- We need 300 a year of the flange by which a high-vacuum pump is clamped under a process chamber. Depths are measured down from its sealing face.
- Chamber port: ISO-K160, to ISO 1609. Its claws reach up under the flange to a depth of 10 mm, in a band from 165 to 175 mm across.
- Centring ring between the two flanges: 150 mm bore, with a 3.9 mm web that rests on the face out to 164 mm. Its lip, 152.7 mm across, reaches 4 mm down. Round it lies an O-ring, 162.5 mm inside, 5.3 mm cord.
- Debris screen under that lip: a loose disc, 152.4 mm across and 0.5 mm thick, open out to 148.2 mm. It needs support at its rim.
- Pump neck below: 304 stainless, 159 mm inside and 164 mm outside, ending 12 mm down. A spigot on it, 161.94 mm across, rises 2 mm further. This joint is permanent and leak tight.
- Load: atmosphere presses the port and flange together with 0.1 N/mm² x π x (84 mm)² = 2.2 kN.
- Vacuum of 5e-8 mbar, after bakes at 100 °C.

Most of this flange is fixed by ISO-K160: 180 mm outside, 12 mm thick, with a claw groove 2 mm deep in the underside.

The recess has two things to hold, the ring's 4 mm lip and the 0.5 mm screen, so it is 4.5 mm deep. At 153 mm across it centres the ring with 0.15 mm of play a side. The throat is 150 mm, like the ring's bore. A wider one would gain little behind that ring, and would eat into the 1.5 mm ledge that carries the screen's rim.

Underneath, a register of 162 x 2 mm takes the neck's spigot and centres the two for welding. The ring's web bears on the face directly above the neck's wall, so the 2.2 kN runs almost straight down and hardly bends the flange.

I turn it from 304 stainless, which welds readily to the neck and stands the bake. Welding distorts the face that the O-ring seals on, so that face is finish turned afterwards.

CAD program (CadQuery, mm):

```python
"""Inlet flange."""

import cadquery as cq

EDGE = 0.5
THROAT_R = 75
NECK_LIP_R = 81
NECK_LIP = 2
ISO_R, ISO_T, ISO_RECESS_R, ISO_RECESS, CLAW_IN, CLAW_OUT, CLAW_DEPTH = 90, 12, 76.5, 4.5, 82.5, 87.5, 2

flange = (
    cq.Workplane("XZ")
    .moveTo(NECK_LIP_R + EDGE, -ISO_T)
    .lineTo(CLAW_IN, -ISO_T)
    .lineTo(CLAW_IN, CLAW_DEPTH - ISO_T)
    .lineTo(CLAW_OUT, CLAW_DEPTH - ISO_T)
    .lineTo(CLAW_OUT, -ISO_T)
    .lineTo(ISO_R - 1, -ISO_T)
    .tangentArcPoint((1, 1))
    .lineTo(ISO_R, -1)
    .tangentArcPoint((-1, 1))
    .lineTo(ISO_RECESS_R, 0)
    .lineTo(ISO_RECESS_R, -ISO_RECESS)
    .lineTo(THROAT_R, -ISO_RECESS)
    .lineTo(THROAT_R, NECK_LIP - ISO_T)
    .lineTo(NECK_LIP_R, NECK_LIP - ISO_T)
    .lineTo(NECK_LIP_R, EDGE - ISO_T)
    .close()
    .revolve(360, (0, 0), (0, 1))
)

result = flange
```
